This is the shaft of a drone's outrunner motor. It turns with the rotor at up to 7,000 rpm. Four motors on 500 drones make 2,000 a year.

Measure downward from the rotor cap's top face. The cap is 5.5 mm thick with a 7.97 mm bore. Below it come a bearing 5 mm wide, a 15 mm spacer and another 5 mm bearing, which ends at 30.5 mm. The bearings have 8 mm bores, the spacer 8.1 mm. A washer, 1.5 mm thick, and an M4 x 8 screw close the stack from below and must clamp it solid.

On top of the cap lies the propeller's plate, 3 mm thick with a 12 mm bore, and the shaft must centre it. Do not rise above that plate.

The propeller lifts the cap with up to 60 N, and the cap must not come off. If a blade breaks away at full speed, 900 N pulls sideways, 7.5 mm above the cap's face.

The lost blade is the worst case. The side pull acts 15.5 mm above the middle of the upper bearing, so an 8 mm shaft sees 900 x 15.5 / 50 mm³ = 277 MPa. A common stainless such as 303 could bend at that. I use 420, turned and tapped soft, then induction hardened and ground where the bearings and propeller sit.

A head of 11.98 mm, 3 mm high, does two jobs. It holds the cap down against the lift, so the 0.03 mm press fit only has to centre the cap. It also centres the propeller's plate with 0.02 mm of play and ends flush with it.

Below the head the shaft is 30 mm long, 0.5 mm short of the lower bearing's end. The washer therefore bears on the bearing's inner ring, not on the shaft, and the screw clamps the whole stack. The M4 thread is 9 mm deep, and the screw uses 6.

The model, in OpenSCAD:

```openscad
// Motor shaft, head up. z = 0 is the motor's foot, and the rotor cap's top face lies at z = 35.
// Tapped M4 from below for the screw that clamps the stack, which goes in with thread lock

$fn = 96;

LEAD_IN = 0.3;
COLUMN_TOP = 29.5;
BEARING_W = 5;
BEARING_Z = [4.5, COLUMN_TOP - BEARING_W];
SEAT_Z = 35;
SHAFT_D = 8;
PILOT_D = 12;
PILOT_PLAY = 0.02;
SHAFT_SHORT = 0.5;
END_THREAD = 9;
SHAFT_Z = BEARING_Z[0] + SHAFT_SHORT;
HUB_T = 3;
THREAD_D = 4;

SHAFT_TOP = SEAT_Z + HUB_T;
PILOT_R = (PILOT_D - PILOT_PLAY) / 2;
SHAFT_OUTSIDE = [
    [SHAFT_D / 2 - LEAD_IN, SHAFT_Z],
    [SHAFT_D / 2, SHAFT_Z + LEAD_IN],
    [SHAFT_D / 2, SEAT_Z],
    [PILOT_R, SEAT_Z],
    [PILOT_R, SHAFT_TOP - LEAD_IN],
    [PILOT_R - LEAD_IN, SHAFT_TOP]
];
END_DRILL = 3.3;
END_DRILL_DEPTH = END_THREAD + 2.5;

point = END_DRILL / 2 / tan(59);

// A solid of revolution about z, from its [radius, z] corners.
module turned(profile) {
    rotate_extrude() polygon(profile);
}

turned(concat(SHAFT_OUTSIDE, [
    [0, SHAFT_TOP],
    [0, SHAFT_Z + END_DRILL_DEPTH + point],
    [END_DRILL / 2, SHAFT_Z + END_DRILL_DEPTH],
    [END_DRILL / 2, SHAFT_Z + END_THREAD],
    [THREAD_D / 2, SHAFT_Z + END_THREAD],
    [THREAD_D / 2, SHAFT_Z]
]));
```
